To hold a server rail on its rack post without tools, this latch swings on a 2 mm pin between ears 17.6 mm apart and catches behind the post's flange through two holes, centred 7.9 mm either side of the latch's middle and 5.7 mm outboard of the pin. The rail's bracket has its front face 1.6 mm and its post face 3.1 mm behind the pin; with 9.5 mm square holes the post lies on that face, with 7.1 mm round holes it lies 7.3 mm further back, and its flange is up to 3.2 mm thick. The legs reach the post through a window in the bracket, 20 mm wide, whose edge at the legs is 7.6 mm outboard of the pin. The latch may swing 15 degrees, must snap in by itself against a spring and hold a 250 N pull, has a finger tab fixed to its front, and is needed 400,000 times a year.

The post can lie in two places, so each leg has two barbs, with catching faces 6.4 and 13.8 mm behind the pin. They clear a 3.2 mm flange by 0.1 and 0.2 mm and engage 1.15 mm in square holes and about 1 mm in round ones. Sloped fronts swing the latch aside as it enters.

Both barbs catch the inboard edge of the holes, slightly outboard of the pin. A pull therefore turns the latch further shut.

The weakest place is the neck of the far barb, 3.1 × 1.2 mm. With 125 N a leg, 2.3 mm off its middle, it sees about 185 MPa, so the hook is 1.2 mm S355. It is a U from a progressive die, zinc plated. The cross plate takes the tab's two pegs and has a tongue for the spring. Behind it, the legs' heels rest on the bracket when the latch is shut.

CAD program (OpenSCAD, mm):

```openscad
// Latch hook. Two barbed legs pass through the post's holes.

$fn = 96;

FIT = 0.1;
BRACKET_T = 1.5;
FACE_Y = 5.2;
FLANGE_Y = FACE_Y + BRACKET_T;
PIVOT_Y = 3.6;
PIVOT_D = 2;
LATCH_W = 17;
LATCH_PLAY = 0.3;
HOOK_T = 1.2;
HOOK_R = 1.0;
HOOK_FRONT = -1.9;
HOOK_TOP = -3.8;
HOOK_LOW = -9.2;
HOOK_EYE_R = 2.4;
HOOK_BELLY = -6.5;
HOOK_NECK = -1.2;
SQUARE_BARB = [[10.3, -2.45], [8.8, -0.95], [6.8, 0.2], [6.4, 0.2], [6.4, HOOK_NECK]];
ROUND_BARB = [[10, HOOK_BELLY], [18, -4.5], [18, -3.3], [14.2, -1.15], [13.8, -1.15], [13.8, -2.45]];
PEGS = [-3, 3];
PEG_Z = -6.5;
PEG_D = 2;
LOOP_X = 2.4;
LOOP_R = 1.2;

bend = HOOK_R + HOOK_T;
heel = FACE_Y - PIVOT_Y;
root = HOOK_FRONT + bend;
face = FLANGE_Y - PIVOT_Y - LATCH_PLAY;
flat = LATCH_W / 2 - bend;  // half the flat between the bends
eps = 0.01;

// points of an arc about [x, root], from angle a to angle b
function arc(x, r, a, b, n = 24) =
    [for (i = [0:n]) let (t = a + (b - a) * i / n) [x + r * cos(t), root + r * sin(t)]];

module web() {
    // the ends run eps into the legs
    translate([0, 0, HOOK_LOW])
        linear_extrude(HOOK_TOP - HOOK_LOW)
            polygon(concat(
                [[-flat - bend, root + eps]],
                arc(-flat, bend, 180, 270),
                arc(flat, bend, 270, 360),
                [[flat + bend, root + eps], [flat + HOOK_R, root + eps]],
                arc(flat, HOOK_R, 360, 270),
                arc(-flat, HOOK_R, 270, 180),
                [[-flat - HOOK_R, root + eps]]
            ));
}

module leg() {
    rotate([90, 0, 90])
        linear_extrude(HOOK_T)
            difference() {
                union() {
                    polygon(concat(
                        [[root, HOOK_LOW], [heel, HOOK_LOW], [heel, HOOK_BELLY]],
                        ROUND_BARB,
                        SQUARE_BARB,
                        [[face, HOOK_NECK], [face, 0], [root, 0]]
                    ));
                    circle(r = HOOK_EYE_R);
                }
                circle(d = PIVOT_D + FIT);
            }
}

// the spring's loop bears on this tongue
module tongue() {
    width = 2 * (LOOP_X - LOOP_R);
    translate([-width / 2, HOOK_FRONT, HOOK_TOP - eps])
        cube([width, HOOK_T, 1.5 + eps]);
}

module pegs() {
    for (x = PEGS)
        translate([x, 0, PEG_Z])
            rotate([90, 0, 0])
                cylinder(d = PEG_D + FIT, h = 2 * HOOK_T);
}

difference() {
    union() {
        web();
        for (x = [-LATCH_W / 2, LATCH_W / 2 - HOOK_T])
            translate([x, 0, 0])
                leg();
        tongue();
    }
    pegs();
}
```
